- Job: the middle section of a hollow ring motor that turns a tractor's steering wheel. It holds the stator and joins two end covers.
- Datum: motor axis, with z = 0 at the motor's underside.
- Stator: 150 mm across, stack from z = 31 to 56. Its windings stay within 144 mm diameter and project 7.5 mm at both ends.
- Covers: joint faces at z = 20 and z = 60, about 190 mm across. Each enters by 6 mm with a spigot of 182.96 mm. A 2 mm O-ring lies in a 180 mm groove, 3 mm from the joint face.
- Six M5 screws run the full length on a 165 mm circle, the first at 30 degrees.
- The covers carry the rotor bearings; the air gap is 0.6 mm.
- Torque on the stator: 16 N m peak.
- Outdoors, -25 to 55 °C, IP55.
- 3,000 a year.

The 0.6 mm air gap rules this part: the stator seat must run true to both cover registers. I die-cast it in A380, because cutting a 190 mm ring from solid would turn most of the metal into chips at 3,000 a year.

Stator seat and upper register are bored together, then the lower register.

The stator stands on a 3 mm web at z = 31, inside a ring bored to 150.06 mm and 22 mm high. The adhesive round it sees 16,000 / 75 = 213 N over about 10,000 mm², or 0.02 MPa. The web's 146 mm opening passes the windings.

Both registers are 183 mm in diameter and 7 mm deep, so a 6 mm spigot never bottoms before the faces meet. The O-ring is squeezed from 2 to 1.5 mm, and a tapered mouth leads it in.

The six screws pass through 5.5 mm holes in the web, between stator ring and outer wall.

The model, in build123d:

```python
"""Motor shell."""

import math
from collections import namedtuple
from build123d import *

WALL = 3  # die castings
STOCK = 0.5  # left on cast faces that are machined
LEAD = 0.5  # lead-in chamfer
CLEAR = {3: 3.4, 4: 4.5, 5: 5.5, 6: 6.6, 8: 9}
MOTOR_D = 190
SHELL_FROM, SHELL_TO = 20, 60
REGISTER_D, SPIGOT = 183, 6
TIE_CIRCLE = 165
TIE_COUNT = 6
STATOR_D = 150
STACK = 25
STACK_Z = 31
CUT = Mode.SUBTRACT
NZ = (0, 0, -1)
Bore = namedtuple("Bore", "at along d depth tap tap_depth pitch sink flat", defaults=(0, 0, 0, 0, False))


def polar(d, turns):
    return [(d / 2 * math.cos(math.radians(a)), d / 2 * math.sin(math.radians(a))) for a in turns]


def spaced(count, first=0):
    return [first + k * 360 / count for k in range(count)]


def section(points, plane=Plane.XZ):
    """A closed outline; a third number rounds that corner."""
    with BuildSketch(plane) as sketch:
        Polygon(*[p[:2] for p in points], align=None)
        for x, y, radius in (p for p in points if len(p) > 2):
            fillet(sketch.vertices().sort_by_distance((x, y, 0))[0], radius)
    return sketch.sketch


def drill(holes):
    tools = []
    for h in holes:
        wall = [(h.tap / 2, 0), (h.tap / 2, h.tap_depth), (h.d / 2, h.tap_depth)] if h.tap else [(h.sink / 2, 0), (h.d / 2, (h.sink - h.d) / 2)] if h.sink else [(h.d / 2, 0)]
        wall = wall[:2] if h.tap_depth == h.depth else [*wall, (h.d / 2, h.depth)]
        tools.append(Plane(h.at, z_dir=h.along) * revolved([(0, 0), *wall, (0, h.depth + (0 if h.flat else 0.3 * h.d))]))
    add(tools, mode=CUT)


def revolved(points):
    with BuildPart() as part:
        revolve(section(points), Axis.Z)
    return part.part


TIE_TURNS = spaced(TIE_COUNT, 30)
TIE_SPOTS = polar(TIE_CIRCLE, TIE_TURNS)
SHELL_HOLES = [Bore((x, y, STACK_Z), NZ, CLEAR[5], WALL + 1, flat=True) for x, y in TIE_SPOTS]
STATOR_SEAT_R, SEAT_TOP = STATOR_D / 2 + 0.03, STACK_Z + STACK - 3
STATOR_SEAT = [(80, SEAT_TOP), (STATOR_SEAT_R + LEAD, SEAT_TOP), (STATOR_SEAT_R, SEAT_TOP - LEAD), (STATOR_SEAT_R, STACK_Z), (72, STACK_Z)]


def shell_register(face, inward):
    """An end of the shell, from the outside across the joint face and down the register."""
    r, floor = REGISTER_D / 2, face + inward * (SPIGOT + 1)
    return [(MOTOR_D / 2 + 1, face), (r + LEAD, face), (r, face + inward * 1.2), (r, floor), (r - 2, floor)]


def shell_casting():
    low, high, web = SHELL_FROM - STOCK, SHELL_TO + STOCK, STACK_Z - WALL
    with BuildPart() as casting:
        revolve(section([(MOTOR_D / 2, low), (MOTOR_D / 2 - 0.55, high), (91.1, high), (90.4, STACK_Z, 1), (78.8, STACK_Z, 0.8), (78.2, SEAT_TOP + STOCK),
                         (74.7, SEAT_TOP + STOCK), (74.1, STACK_Z + STOCK), (73.2, STACK_Z + STOCK), (73, web), (90.7, web, 0.8), (91.1, low)]), Axis.Z)
    return casting.part


with BuildPart() as shell:
    add(shell_casting())
    for face, inward in ((SHELL_FROM, 1), (SHELL_TO, -1)):
        edge = shell_register(face, inward)
        revolve(section([*edge, (edge[-1][0], face - inward), (edge[0][0], face - inward)]), Axis.Z, mode=CUT)
    revolve(section([*STATOR_SEAT, (72, SEAT_TOP + 1), (80, SEAT_TOP + 1)]), Axis.Z, mode=CUT)
    drill(SHELL_HOLES)

result = shell.part
```
